This gear passes a servo's torque to the hollow input of a reducer, in two joints of a robot arm; with 300 robots that makes 600 gears a year.

Measure along the axis from the casting's wall. The reducer's input ends at 12 mm, with an outside diameter of 68 and six M5 threads on a 56 circle. The reducer's case begins at 20. A cable sleeve, 41.9 across, runs through the middle and turns at another speed.

The driving pinion has 24 teeth of module 1.5 at 20°, hardened and 0.1 mm thin, from 1 to 16 mm. Its axis is 67.5 mm away. The gear turns at up to 1,110 rpm, reverses often, and carries 13 N m steadily and 32 N m at peak. It runs in grease, in a sealed room. Play in the mesh shows at the tool, so keep it small.

The centre distance settles the teeth: 2 × 67.5 / 1.5 − 24 = 66. At peak they carry 32 / 0.0495 = 650 N. Over a 13 mm face that is about 80 MPa of bending at the root, little for case-hardened 16MnCr5. The hard case is there for wear under constant reversing.

The blank is turned, hobbed, hardened and ground. Its face runs from 2 to 15 mm, so the pinion overlaps it by 1 mm on each side and the reducer's case stays 5 mm away. The teeth are 0.1 mm thin for running play; with the pinion's, that makes 0.2 mm in the mesh.

A recess 68 across and 3 deep centres the gear on the reducer's input, so the screws only clamp. The bore of 44 clears the sleeve by about 1 mm all round. Six M5 heads sink 5.5 mm into the wall side, because only 2 mm are free there. Their counterbores leave 1.25 mm to the bore, and 0.75 mm at its chamfered edge, the thinnest wall in the gear.

CAD program (build123d, mm):

```python
"""Large centre gear. Heights count from the motor's seat, on the far side of the casting's 16 mm wall: take off 16 for the brief's."""

import math
from functools import cache
from types import SimpleNamespace as Sizes
from typing import NamedTuple
from build123d import *

LEAD_IN = 0.5
CLEARANCE = {3: 3.4, 4: 4.5, 5: 5.5, 6: 6.6, 8: 9, 10: 11}
CAP_HEAD = {3: (5.5, 2.5), 4: (7, 3), 5: (8.5, 4), 6: (10, 5), 8: (13, 6), 10: (16, 8)}  # ISO 4762: head, key
SERVO_1500 = Sizes(side=100, corner=130, flange=12, spigot=(95, 3), pcd=115, screw=8, screws=4, shaft=(19, 24.5), stator=116, brake=156, length=182, encoder=64, plug=(26, 24), grams=5600)
MODULE = 1.5
BACKLASH = 0.1
GEAR_FROM = 18
GEAR_TO = 31
GEAR_PILOT = 3
LARGE = Sizes(servo=SERVO_1500, teeth=66, ratio=45, spigot=176, face=48, flange=(212, 12), body=172, output=150, end=98, case_bolts=(196, 12, 8), link_bolts=(122, 8, 10), dowel=8,
              input=68, gear_bolts=(56, 6, 5), sleeve=(42, 36), way=33, sleeve_bolts=(54, 3, 4), seal=55, o_ring=(178, 2), inlet=(62, 200), grams=(3950, 6500, 1070))
DOWN = (Align.CENTER, Align.CENTER, Align.MAX)


def polar(r, angle):
    return r * math.cos(math.radians(angle)), r * math.sin(math.radians(angle))


def circle_of(bolts, start=None):
    """Spots on a bolt circle (diameter, count, screw), half a step off the x axis unless a start is given."""
    step = 360 / bolts[1]
    return [polar(bolts[0] / 2, (step / 2 if start is None else start) + k * step) for k in range(bolts[1])]


def behind(plane, z):
    """The plane at z along a plane's normal, looking back."""
    return Plane(plane.origin + plane.z_dir * z, plane.x_dir, -plane.z_dir)


class Holes(NamedTuple):
    """A hole pattern. The face looks out of the metal; kind is drill, tap, ream or bore; sink is a counterbore (d, depth) or a countersink (d,)."""
    face: Plane
    spots: list
    d: float
    depth: float
    kind: str = "drill"
    sink: tuple = ()

    def places(self, lift=0):
        return [self.face.location * Pos(x, y, lift) for x, y in self.spots]


def cleared(face, bolts, depth, start=None, sink=()):
    return Holes(face, circle_of(bolts, start), CLEARANCE[bolts[2]], depth, sink=sink)


def drill(holes):
    """Cuts the named hole patterns into the part being built; bores get their lead-in."""
    for h in holes.values():
        with Locations(*h.places()):
            Cylinder(h.d / 2, h.depth, align=DOWN, mode=Mode.SUBTRACT)
            if h.kind == "bore":
                Cone(h.d / 2 - LEAD_IN, h.d / 2 + LEAD_IN, 2 * LEAD_IN, align=DOWN, mode=Mode.SUBTRACT)
            if len(h.sink) == 2:
                Cylinder(h.sink[0] / 2, h.sink[1], align=DOWN, mode=Mode.SUBTRACT)
            if len(h.sink) == 1:
                Cone(0, h.sink[0] / 2, h.sink[0] / 2, align=DOWN, mode=Mode.SUBTRACT)


def disc(r, x=0, y=0):
    return Face(Wire.make_circle(r, Plane((x, y, 0))))


class Turned(NamedTuple):
    """A stepped round piece that starts at a height; outside and inside list (diameter, up to height), cones (height of a face, diameter on it, angle to the axis: negative in the bore)."""
    start: float
    outside: list
    inside: list = ()
    cones: list = ()

    def points(self, lead=LEAD_IN):
        """The half section (r, z), anticlockwise, with a lead-in or its cone on each projecting edge."""
        def flank(steps):
            heights = [self.start] + [z for _, z in steps]
            return [Vector(d / 2, z) for (d, _), *ends in zip(steps, heights, heights[1:]) for z in ends]
        path = flank(self.outside) + flank(self.inside or [(0, self.outside[-1][1])])[::-1]
        cones, section = {(z, angle > 0): (d / 2, angle) for z, d, angle in self.cones}, []
        for k, (before, here, after) in enumerate(zip(path[-1:] + path, path, path[1:] + path[:1])):
            a, b = here - before, after - here
            cuts = [min(lead, a.length * 0.4, b.length * 0.4)] * 2
            if cone := cones.get((here.Y, k < 2 * len(self.outside))):
                cuts = [abs((here.X - cone[0]) / (math.tan(math.radians(cone[1])) if side.Y else 1)) for side in (a, b)]
            section += [here - a.normalized() * cuts[0], here + b.normalized() * cuts[1]] if cuts[0] and here.X and a.cross(b).Z > 0 else [here]
        return [(p.X, p.Y) for p in section]


def spin(points, plane=Plane.XY, mode=Mode.ADD):
    """Revolves a half section (r, z) about a plane's normal."""
    revolve(Face(Wire.make_polygon([plane.from_local_coords((r, 0, z)) for r, z in points])), Axis(plane.origin, plane.z_dir), mode=mode)


def spur(teeth):
    """An involute wheel of 20 degrees, with a tooth on the x axis."""
    pitch, involute = MODULE * teeth / 2, lambda a: math.tan(a) - a
    base, root, tip = pitch * math.cos(math.radians(20)), pitch - 1.25 * MODULE, pitch + MODULE
    half = lambda r: math.degrees((math.pi * MODULE / 2 - BACKLASH) / (2 * pitch) + involute(math.radians(20)) - involute(math.acos(min(base / r, 1))))
    edges, foot = [], max(base, root)
    for k in range(teeth):
        spot = lambda r, side, k=k: polar(r, 360 * k / teeth + side * half(r))
        edges += [Edge.make_three_point_arc(*(spot(r, side) for r in (foot, pitch, tip))) for side in (-1, 1)]
        edges += [Edge.make_line(spot(root, side), spot(foot, side)) for side in (-1, 1) if foot > root]
        edges += [Edge.make_line(spot(tip, -1), spot(tip, 1)), Edge.make_line(spot(root, 1), spot(root, -1, k + 1))]
    face = Face(Wire(edges))
    return face if face.normal_at().Z > 0 else -face


def cut_teeth(teeth, z0, z1):
    extrude(Plane.XY.offset(z0) * (disc(MODULE * teeth) - spur(teeth)), z1 - z0, mode=Mode.SUBTRACT)


def gear_blank(size):
    return Turned(GEAR_FROM, [(MODULE * (size.teeth + 2) + 0.01, GEAR_TO)], [(size.sleeve[0] + 2, GEAR_TO - GEAR_PILOT), (size.input, GEAR_TO)])


def gear_holes(size):
    screw = size.gear_bolts[2]
    return {"screws": cleared(behind(Plane.XY, GEAR_FROM), size.gear_bolts, GEAR_TO - GEAR_FROM, sink=(CAP_HEAD[screw][0] + 1, screw + 0.5))}


def centre_gear(size):
    with BuildPart() as gear:
        spin(gear_blank(size).points())
        cut_teeth(size.teeth, GEAR_FROM, GEAR_TO)
        drill(gear_holes(size))
    return gear.part


@cache
def make_large_centre_gear():
    return centre_gear(LARGE)


result = make_large_centre_gear()
```
